Four infrared emitters and one receiver watch for walls around a quadcopter. This housing covers them.

Datum: the sensor's seat on the aircraft; x forward, y left, z up.

- It stands on a floor piece at z = 14.2, 23.6 mm wide, reaching back to x = −13.8. A separate front piece closes it at x = 7.7.
- Board: top at z = 15.2, holes at (5, 6.5) and (−5, −6.5) for 1.4 mm tapping screws from below.
- Emitters: 3 mm, axes at z = 18.8, looking forward, back, left and right; their leads stand 5.5 mm from the middle.
- Receiver: centred on (0.2, 0), needs 5.5 × 8.4 mm at the board, with corners rounded to 1.8 mm.
- Windows 5.6 mm across, seated at x = −13.3, at y = ±13.8, and on top at (−0.8, 0, 25.6). The top one has a 3.2 mm light pipe down to z = 20.6.
- No emitter may light the receiver directly.
- 200,000 a year.

Direct light is the main risk: an emitter a few millimetres away would drown any echo. So the receiver gets a room of its own. A chimney with walls about 1 mm thick runs from the roof down to the board, open only to the light pipe above. It just fits between the emitters' leads. The housing is opaque black ABS, so light leaves only through the windows.

The side windows lie beyond the 23.6 mm body, so each side carries a shallow ear that brings the wall out to its seat. All seats are round steps, in which the windows are centred for gluing.

Two bosses reach down to the board and take the screws from below, which clamp floor, board and head in one go. The part is injection moulded. The three side and rear seats face across the pull, so the mould needs three slides. The open front runs down into the open underside, so the core shapes it without a slide.

The model, in FreeCAD:

```python
"""Turret head. Opaque. A chimney from the roof down to the board shuts the receiver off from the emitters and their windows."""

import math
import FreeCAD as App
import Part
from FreeCAD import Vector

WALL = 1.2
DRAFT = 1.0
PILOT_D = 1.1
BOSS_D = 3.4
BOARD_T = 1.0
EYE_D = 5.6
TURRET_X, TURRET_SEAM, TURRET_W, TURRET_Z, TURRET_SPLIT, TURRET_R = (-13.8, 14.3), 7.7, 23.6, (11, 26), 14.2, 4
EAR_Y, EAR_TOP, SENSOR_Z, TOP_EYE_X = 14.3, 23.4, 18.8, -0.8
TURRET_SCREWS = ((5, 6.5), (-5, -6.5))
RECEIVER_X = 0.2
CHIMNEY = (5.5, 8.4, 1.8)
SIDES = (1, -1)
ALONG_X = App.Placement(Vector(), App.Rotation(Vector(1, 1, 1), 120))  # outlines in (y, z), stacked along x
UP = Vector(0, 0, 1)


def tan(degrees):
    return math.tan(math.radians(degrees))


def rect(x0, x1, y0, y1, r=0):
    return [(x0, y0, r), (x1, y0, r), (x1, y1, r), (x0, y1, r)]


def centred(x, y, length, width, r=0):
    return rect(x - length / 2, x + length / 2, y - width / 2, y + width / 2, r)


def both_sides(half):
    """A plan from its half on +y."""
    return [*half, *((p[0], -p[1], *p[2:]) for p in reversed(half))]


def inset(corners, by):
    """The outline moved inward; a corner is (x, y) or (x, y, radius)."""
    spots = [Vector(c[0], c[1], 0) for c in corners]
    turn = math.copysign(1, sum(a.cross(b).z for a, b in zip(spots, spots[1:] + spots[:1])))
    moved = []
    for k, c in enumerate(corners):
        a = (spots[k] - spots[k - 1]).normalize()
        b = (spots[(k + 1) % len(spots)] - spots[k]).normalize()
        p = spots[k] + Vector(-a.y - b.y, a.x + b.x, 0) * (turn * by / (1 + a.dot(b)))
        r = c[2] if len(c) > 2 else 0
        moved.append((p.x, p.y, r and max(r - by * math.copysign(1, turn * a.cross(b).z), 0.2)))
    return moved


def outline(corners, z=0):
    """A closed wire of straights and round corners."""
    spots, runs = [Vector(c[0], c[1], z) for c in corners], []
    for k, c in enumerate(corners):
        p, r = spots[k], c[2] if len(c) > 2 else 0
        if not r:
            runs.append((p,))
            continue
        a = (spots[k - 1] - p).normalize()
        b = (spots[(k + 1) % len(spots)] - p).normalize()
        half = a.getAngle(b) / 2
        runs.append((p + a * (r / math.tan(half)), p + (a + b).normalize() * (r / math.sin(half) - r), p + b * (r / math.tan(half))))
    edges = []
    for run, following in zip(runs, runs[1:] + runs[:1]):
        if len(run) == 3:
            edges.append(Part.Arc(*run).toShape())
        edges.append(Part.makeLine(run[-1], following[0]))
    return Part.Wire(edges)


def stack(levels):
    """A solid through (height, corners) levels."""
    return Part.makeLoft([outline(corners, z) for z, corners in levels], True, True)


def prism(corners, z0, z1, draft):
    """The outline at z0, narrowing toward z1 by the draft."""
    return stack([(z0, corners), (z1, inset(corners, abs(z1 - z0) * tan(draft)))])


def peg(start, d, length, draft):
    """A round boss or hole of diameter d at its start, narrowing by the draft."""
    return Part.makeCone(d / 2, d / 2 - length * tan(draft), length, start, UP)


def pilot(start, depth):
    """The cored hole for a tapping screw."""
    return peg(start, PILOT_D + 0.05, depth, 0.6)


def turret_section(wall=0):
    y, (z0, z1) = TURRET_W / 2, TURRET_Z
    return inset([(-y + 0.1, z0, TURRET_R - 1.2), (y - 0.1, z0, TURRET_R - 1.2), (y, TURRET_SPLIT), (y - 0.2, z1, TURRET_R), (-y + 0.2, z1, TURRET_R),
                  (-y, TURRET_SPLIT)], wall)


def turret_form(wall=0):
    """The head from its rear wall to the seam, with the two ears."""
    x0 = TURRET_X[0] + wall
    barrel = stack([(x0, turret_section(wall + 0.7)), (x0 + 0.8, turret_section(wall)), (TURRET_SEAM + 3 * wall, turret_section(wall))])
    barrel.Placement = ALONG_X
    rear = prism(rect(x0 + 0.02, 30, -30, 30), TURRET_SPLIT, 40, DRAFT).fuse(prism(rect(x0 + 0.02, 30, -30, 30), TURRET_SPLIT, 0, DRAFT))
    ear = inset(both_sides([(-6.2, TURRET_W / 2 - 0.5), (-4.6, EAR_Y, 0.8), (4.6, EAR_Y, 0.8), (7.2, TURRET_W / 2 - 0.5)]), wall)
    if wall < 1:
        ears = stack([(TURRET_SPLIT - 1.2 + wall, inset(ear, 0.05)), (TURRET_SPLIT, ear), (EAR_TOP - wall, inset(ear, 0.2))])
    else:
        ears = stack([(TURRET_SPLIT - 0.01, ear), (EAR_TOP - wall, inset(ear, 0.2))])
    return barrel.common(rear).fuse(ears)


def turret_eyes():
    """Places and directions of the lens seats: rear, both sides, top."""
    return [(Vector(TURRET_X[0] + 0.5, 0, SENSOR_Z), Vector(-1, 0, 0)),
            *((Vector(0, side * (EAR_Y - 0.5), SENSOR_Z), Vector(0, side, 0)) for side in SIDES),
            (Vector(TOP_EYE_X, 0, TURRET_Z[1] - 0.4), UP)]


def eye_seat(start, way):
    profile = [(0, -1.5), (2.2, -1.5), (2.2, 0), (EYE_D / 2 + 0.05, 0), (EYE_D / 2 + 0.05, 0.2), (EYE_D / 2 + 0.9, 1.2), (0, 1.2), (0, -1.5)]
    face = Part.Face(Part.makePolygon([Vector(r, 0, z) for r, z in profile]))
    seat = face.revolve(Vector(0, 0, 0), UP, 360)
    seat.Placement = App.Placement(start, App.Rotation(UP, way))
    return seat


chimney = centred(RECEIVER_X, 0, *CHIMNEY)
board_top = TURRET_SPLIT + BOARD_T

part = turret_form().cut(turret_form(WALL))
part = part.common(Part.makeBox(60, 60, 40 - TURRET_SPLIT, Vector(-30, -30, TURRET_SPLIT))).removeSplitter()
part = part.fuse([peg(Vector(*p, board_top), BOSS_D, TURRET_Z[1] - board_top - 0.7, -0.6) for p in TURRET_SCREWS]).removeSplitter()
part = part.fuse(prism(inset(chimney, -1), board_top, TURRET_Z[1] - 0.7, -0.55)).removeSplitter()
part = part.cut(prism(chimney, board_top, TURRET_Z[1] - WALL, 0.55))
part = part.cut([*(pilot(Vector(*p, board_top), 5.3) for p in TURRET_SCREWS), *(eye_seat(*eye) for eye in turret_eyes())])

result = part.removeSplitter()
Part.show(result)
```
